A plastic cover closes the slanted end of a robot's elbow housing and must keep out hose jets, yet come off for service. The seat is an oval of 118.6 × 110 mm. Inside it stands a lip 3.6 mm high, 112.2 × 104.2 mm outside, its centre 1.15 mm from the seat's centre toward the high end. The cover's rim has the seat's outline, moved 0.8 mm the same way, and a 2.2 mm wall. It stops 2 mm above the seat, give or take 0.15 mm, held down by 108 N of spring force in all. Yearly need: 500 seals.

The gap can vary by 0.15 mm and the force is small, so the seal has to be soft. Closed-cell silicone foam, 3 mm thick, is squeezed by 1 mm, and by 28 to 38% over the tolerance. Solid rubber would hold the cover off its stops.

The springs give 108 N, and the cover's 2.2 mm rim presses on about 750 mm² of foam, so the grade must push back with less than 0.14 MPa at that squeeze.

A steel-rule die cuts the flat ring cheaply at 500 a year. The hole matches the lip, which locates the ring without glue. The outline is 118 × 110 mm and follows the cover's rim, not the seat, so its centre is moved by 0.8 mm. The ring is 2.6 to 3.3 mm wide.

The part in CadQuery (millimetres):

```python
"""Elbow gasket."""

import math
import cadquery as cq

SLANT = 22  # of the cap's seam and end face
STRETCH = 1 / math.cos(math.radians(SLANT))
LIP_INSET = 2.9
LIP_SHIFT = 1.15
LIP_EASE = 0.1
GASKET = 3  # closed-cell silicone foam, free
GASKET_SHIFT, GASKET_EASE = 0.8, 0.3  # its outline follows the cap's rim

ELBOW_CAP_R = 55


def lip_axes(r):
    """Half axes of the lip that locates the cap."""
    return (r - LIP_INSET) * STRETCH - LIP_EASE, r - LIP_INSET


def gasket_axes(r):
    """Half axes and x of the centre, of its outline and of its hole."""
    return (r * STRETCH - GASKET_EASE, r, GASKET_SHIFT), (*lip_axes(r), LIP_SHIFT)


(a, b, x), (hole_a, hole_b, hole_x) = gasket_axes(ELBOW_CAP_R)

seal = (
    cq.Workplane("XY")
    .moveTo(x, 0)
    .ellipse(a, b)
    .moveTo(hole_x, 0)
    .ellipse(hole_a, hole_b)
    .extrude(GASKET)
)

result = seal
```
